On the flank of a walking toy, one small gear takes the drive from a wheel in front, turns the middle leg, and passes the rest to a wheel behind. Levels are in mm outward from the body's seam.

- It sits on a 2 mm steel axle and is slid on by a child.
- Both wheels: 15 teeth, module 0.8, shift +0.15, 14.2 over the tips, at levels 12.8 to 15.2. Their axes lie 8 in front and 8 behind, both 5.4 higher.
- The leg should turn nearly twice as fast as the wheels.
- The leg's hub begins at 15.2, where it is 4.2 across. A slot 1.7 wide and 2.1 deep crosses its end.
- The body's flank is at 10.2.
- Torque to the leg: up to 3.6 mN m, at about 18 rpm, dry.

The yearly need is 100,000.

Eight teeth against fifteen give 1.9 to one. So few teeth need a profile shift; with +0.3 they mesh at the 9.65 mm centres. They are 2.4 mm wide, like the wheels.

The leg offers a slot, so two dogs on the outer face fill it: 1.6 mm wide, with 0.05 mm of play at each side, and spanning 4.1 mm to stay inside the hub. At 3.6 mN m each dog carries about 1.2 N. They are 1.6 mm long in a 2.1 mm slot, and the 0.5 mm left over hides the gate mark on one dog's end.

A collar reaches back to level 10.5, so the pinion cannot slide out of mesh toward the body. The 2.06 mm bore is straight under dogs and teeth, and drafted toward the body. At this slow speed moulded ABS is enough for the teeth.

CAD program (build123d, mm):

```python
"""Middle pinion. It slides on the long axle, and the two dogs on its outer face drive the left middle leg.
z = 0 is the inner face of the teeth, at level 12.8 from the seam, and +z points away from the body."""

from functools import cache
from math import acos, cos, degrees, pi, radians, sin, tan
from build123d import *

def polar(centre, radius, angle):
    return centre[0] + radius * cos(radians(angle)), centre[1] + radius * sin(radians(angle))


DRAFT = 0.75
LEAD_IN = 0.2
PLAY = 0.15  # twice this lies between the flank and the collar
JOURNAL = 2.8  # the straight part of the bore below the dogs; it is straight under them too, and the rest is drafted
SHAFT_D = 2
GEAR_BORE = SHAFT_D + 0.06
HALF_WIDTH = 10.2
PRESSURE_ANGLE = 20
OUTER_PINION = (0.8, 8, 0.3, 8.5, 4.6)
HUB_START, OUTER_GEAR, OUTER_FACE = HALF_WIDTH + 2 * PLAY, 12.8, 2.4
DOG_SPAN = 4.1
DOG_WIDTH = 1.6
DOG_LENGTH = 1.6
HUB_D = 4.4


@cache
def gear_outline(module, teeth, shift, tip_d, root_d):
    """Teeth that are involute up to their tips, with rounded roots; the first one lies on +x."""
    alpha = radians(PRESSURE_ANGLE)
    base = module * teeth / 2 * cos(alpha)

    def flank(radius, centre, side):
        roll = acos(min(base / radius, 1))
        half = (pi / 2 + 2 * shift * tan(alpha)) / teeth + tan(alpha) - alpha - tan(roll) + roll
        return polar((0, 0), radius, centre + side * degrees(half))

    foot, top, pitch = root_d / 2 + module / 5, tip_d / 2, 360 / teeth
    low = max(base, foot)
    radii = [low + (top - low) * (k / 4) ** 1.5 for k in range(5)]
    with BuildSketch() as outline:
        with BuildLine():
            for centre in (k * pitch for k in range(teeth)):
                for side in (-1, 1):
                    if low > foot:
                        Line(flank(foot, centre, side), flank(low, centre, side))
                    for arc in (radii[:3], radii[2:]):
                        ThreePointArc([flank(radius, centre, side) for radius in arc])
                ThreePointArc(flank(top, centre, -1), polar((0, 0), top, centre), flank(top, centre, 1))
                ThreePointArc(flank(foot, centre, 1), polar((0, 0), root_d / 2, centre + pitch / 2), flank(foot, centre + pitch, -1))
        make_face()
    return outline.sketch


def bore(diameter, start, end, at=(0, 0), straight=None, lead=LEAD_IN):
    """A hole along z with a lead-in at start. If straight is given, it is drafted up to that length before its end."""
    way, radius = 1 if end > start else -1, diameter / 2
    drafted = abs(end - start) - straight if straight else 0
    mouth = radius + drafted * tan(radians(DRAFT))
    knee = [(radius, start + way * drafted)] if drafted else []
    with BuildPart() as hole:
        with BuildSketch(Plane.XZ):
            Polygon((0, start), (mouth + lead, start), (mouth, start + way * lead), *knee, (radius, end), (0, end), align=None)
        revolve(axis=Axis.Z)
    return Pos(at) * hole.part


with BuildPart() as pinion:
    with BuildSketch(Plane.XY.offset(OUTER_FACE)):
        Circle(DOG_SPAN / 2)
        Rectangle(2 * DOG_SPAN, DOG_WIDTH, mode=Mode.INTERSECT)
    extrude(amount=DOG_LENGTH)
    chamfer(pinion.faces().sort_by(Axis.Z)[-1].edges().filter_by(GeomType.LINE), LEAD_IN)
    extrude(gear_outline(*OUTER_PINION), amount=OUTER_FACE)
    with BuildSketch():
        Circle(HUB_D / 2)
    extrude(amount=HUB_START - OUTER_GEAR, taper=DRAFT)
    add(bore(GEAR_BORE, HUB_START - OUTER_GEAR, OUTER_FACE + DOG_LENGTH, straight=JOURNAL + DOG_LENGTH), mode=Mode.SUBTRACT)

result = pinion.part
```
